This gear winds up the spring crank of a tap changer, then lets it fly ahead.
- It turns freely on an upright steel shaft of 19.95 mm. Datum: the top of the shaft's bearing, inner ring 27 mm outside, outer ring from 27.6 mm.
- It meshes 1:1 with a hardened and tempered steel gear 80 mm away: module 2.5, 32 teeth, 20°, face from 10 to 30 mm above datum, shared backlash 0.2 mm.
- The crank's underside is 30.2 mm above datum. Its 9.95 mm pin, on a 25 mm radius, reaches down to 19.2 mm.
- On a tap the pin rests midway. The gear turns 85° either way before it pushes. It pushes for 180°, then the springs throw the pin ahead.
- Torque: charging, at most 750 N x 25 mm = 19 N·m; jammed, 7 N·m at the limiter x 10 = 70 N·m.
- In oil, 7300 changes a year.
- Yearly need: 200.

The gear has to push the crank and also let it escape, in both directions. A curved slot in its upper face does both, and its two ends are the catches. The pin can travel 170° in it, so from the middle each catch is 85° away. The crank is released after 85 + 180 = 265° of the gear's turn.

The slot is 10.4 mm wide for the 9.95 mm pin, and 12 mm deep, 1.2 mm more than the pin needs. Below it 8 mm of metal remains, and 6.7 mm between it and the tooth roots. In a jam the pin presses with 70 / 0.025 = 2800 N on 9.95 x 10.8 mm, or 26 MPa.

Bronze CuSn12 lets the gear run on its steel shaft in oil without a bush, along 30 mm of bore. A jam bends the teeth by 70 / 0.04 / (20 x 2.5 x 0.365) = 96 MPa, charging by about a quarter of that. The blank is turned and hobbed, and the slot milled.

A 26 mm hub, 10 mm high, keeps the gear off the bearing's outer ring.

The model, in CadQuery:

```python
"""Driver gear. Runs free on the crank shaft. The ends of its slot are the two catches that push the crank pin; past dead centre the pin flies on to the other end.
On a tap the pin rests midway, so either way the springs let go after 265 of the step's 360 degrees."""

from math import acos, cos, degrees, pi, radians, sin, tan
import cadquery as cq

EDGE = 0.5  # chamfer of the hub's lower edge
MODULE, TEETH, BACKLASH, GEAR_W, GEAR_HUB = 2.5, 32, 0.2, 20, 10
JOURNAL = 20
SHOULDER = 26
CRANK_THROW = 25
LOST_MOTION = 170


def polar(r, angle):
    return r * cos(radians(angle)), r * sin(radians(angle))


def gear_teeth(first):
    """Involute teeth of 20 degrees, each thinner by half the backlash; first is the angle of one tooth's middle."""
    pitch = MODULE * TEETH / 2
    base, root, tip = pitch * cos(radians(20)), pitch - 1.25 * MODULE, pitch + MODULE

    def half_tooth(r):
        involute = [tan(a) - a for a in (radians(20), acos(base / r))]
        return degrees((pi * MODULE - BACKLASH) / 2 / (2 * pitch) + involute[0] - involute[1])

    radii = [base + (tip - base) * k / 4 for k in range(5)]
    teeth = cq.Workplane("XY", origin=(0, 0, GEAR_HUB)).moveTo(*polar(root, first - half_tooth(base)))
    for k in range(TEETH):
        middle = first + k * 360 / TEETH
        rising, falling = [[polar(r, middle + s * half_tooth(r)) for r in radii] for s in (-1, 1)]
        teeth = (
            teeth.lineTo(*rising[0])
            .spline(rising[1:], includeCurrent=True)
            .threePointArc(polar(tip, middle), falling[-1])
            .spline(falling[-2::-1], includeCurrent=True)
            .lineTo(*polar(root, middle + half_tooth(base)))
            .threePointArc(
                polar(root, middle + 180 / TEETH),
                polar(root, middle + 360 / TEETH - half_tooth(base)),
            )
        )
    return teeth.close()


GEAR_TOP = GEAR_HUB + GEAR_W
CATCH_W = 10.4
CATCH_DEPTH = 12

hub = cq.Workplane("XY").circle(SHOULDER / 2).extrude(GEAR_HUB)
hub_root = cq.selectors.BoxSelector(
    (-SHOULDER / 2 - 1, -SHOULDER / 2 - 1, GEAR_HUB - 1),
    (SHOULDER / 2 + 1, SHOULDER / 2 + 1, GEAR_HUB + 1),
    boundingbox=True,
)
part = (
    gear_teeth(180 / TEETH)
    .extrude(GEAR_W)
    .union(hub)
    .edges(hub_root)
    .fillet(1)
    .faces("<Z")
    .edges()
    .chamfer(EDGE)
    .faces("<Z")
    .workplane(origin=(0, 0, 0))
    .hole(JOURNAL)
)

inner, outer = CRANK_THROW - CATCH_W / 2, CRANK_THROW + CATCH_W / 2
start, end = 180 - LOST_MOTION / 2, 180 + LOST_MOTION / 2
slot = (
    cq.Workplane("XY", origin=(0, 0, GEAR_TOP))
    .moveTo(*polar(outer, start))
    .threePointArc(polar(outer, 180), polar(outer, end))
    .tangentArcPoint(polar(inner, end), relative=False)
    .threePointArc(polar(inner, 180), polar(inner, start))
    .tangentArcPoint(polar(outer, start), relative=False)
    .close()
    .extrude(-CATCH_DEPTH)
)

result = part.cut(slot)
```
